When a freezer's low-temperature stage stops, its refrigerant warms and the pressure rises. An expansion tank takes up the gas. Please design the pipe between that tank and the suction accumulator.

Datum is the mouth of the tank's socket. The accumulator's socket mouth is 190 mm right, 425 mm back and 40 mm down. Both open upward and take 6 mm tube, 10 mm deep, for brazing. A 0.8 mm restrictor in the tank's port sets the flow, so the pipe need not.

Both vessels are bolted to the same deck and do not move. Two other pipes cross between them, with their tops 40 mm above the datum. The cabinet's underside is 105 mm above the datum, with thin cables tied to it.

Allow for R-508B at 12 bar. Yearly need: 3,000.

Neither vessel moves, so this pipe needs no flexible loop and can go straight across. It is a flat U: up from the tank, 466 mm diagonally over the deck, and down into the accumulator. Two right-angle bends in one plane are all the bender has to make.

The cross run lies 65 mm above the tank's socket. Its underside clears the two crossing pipes by 22 mm, and its top is 37 mm below the cabinet, which leaves room for the cables. Because the accumulator's socket sits 40 mm lower, that leg is 115 mm long against 75 mm at the tank. Both figures include the 10 mm inside the socket.

The tube is copper, 6 mm outside with a 0.7 mm wall, and is brazed at both ends. At 12 bar the wall carries 1.2 × 4.6 / (2 × 0.7) = 4 MPa. Its 4.6 mm bore is far wider than the 0.8 mm restrictor, so the restrictor alone governs the flow. The bends have an 18 mm radius.

The model, in CadQuery:

```python
"""Tank line. The origin is the tube's end in the tank's socket, 10 mm below the socket's mouth."""

from math import hypot
import cadquery as cq

CLEARANCE = 75
FLOOR_T = 3
FLOOR = CLEARANCE + FLOOR_T
SMALL = (6, 0.7, 18)  # d, wall, bend
SOCKET = 10
FOOT_H = 30
ACCUMULATORS = ((-30, 370, FOOT_H), (40, 750, FOOT_H))
TANK = (-150, 300)
ACC_SPARE = (0, -25, 182)
TANK_PORT = (0, 0, 252)
TOP = 395


def port(vessel, mouth):
    """Where a tube ends in a vessel's socket."""
    return cq.Vector(0, 0, FLOOR - SOCKET) + cq.Vector(vessel) + cq.Vector(mouth)


d, wall, radius = SMALL
start, end = port(TANK, TANK_PORT), port(ACCUMULATORS[1], ACC_SPARE)
run = end - start
span, rise = hypot(run.x, run.y), TOP - start.z

# the tube starts at the origin and lies in the upright plane through both ports
path = (
    cq.Workplane(cq.Plane(origin=(0, 0, 0), xDir=(run.x, run.y, 0), normal=(run.y, -run.x, 0)))
    .moveTo(0, 0)
    .lineTo(0, rise - radius)
    .tangentArcPoint((radius, rise), relative=False)
    .lineTo(span - radius, rise)
    .tangentArcPoint((span, rise - radius), relative=False)
    .lineTo(span, run.z)
)

result = cq.Workplane("XY").circle(d / 2).circle(d / 2 - wall).sweep(path)
```
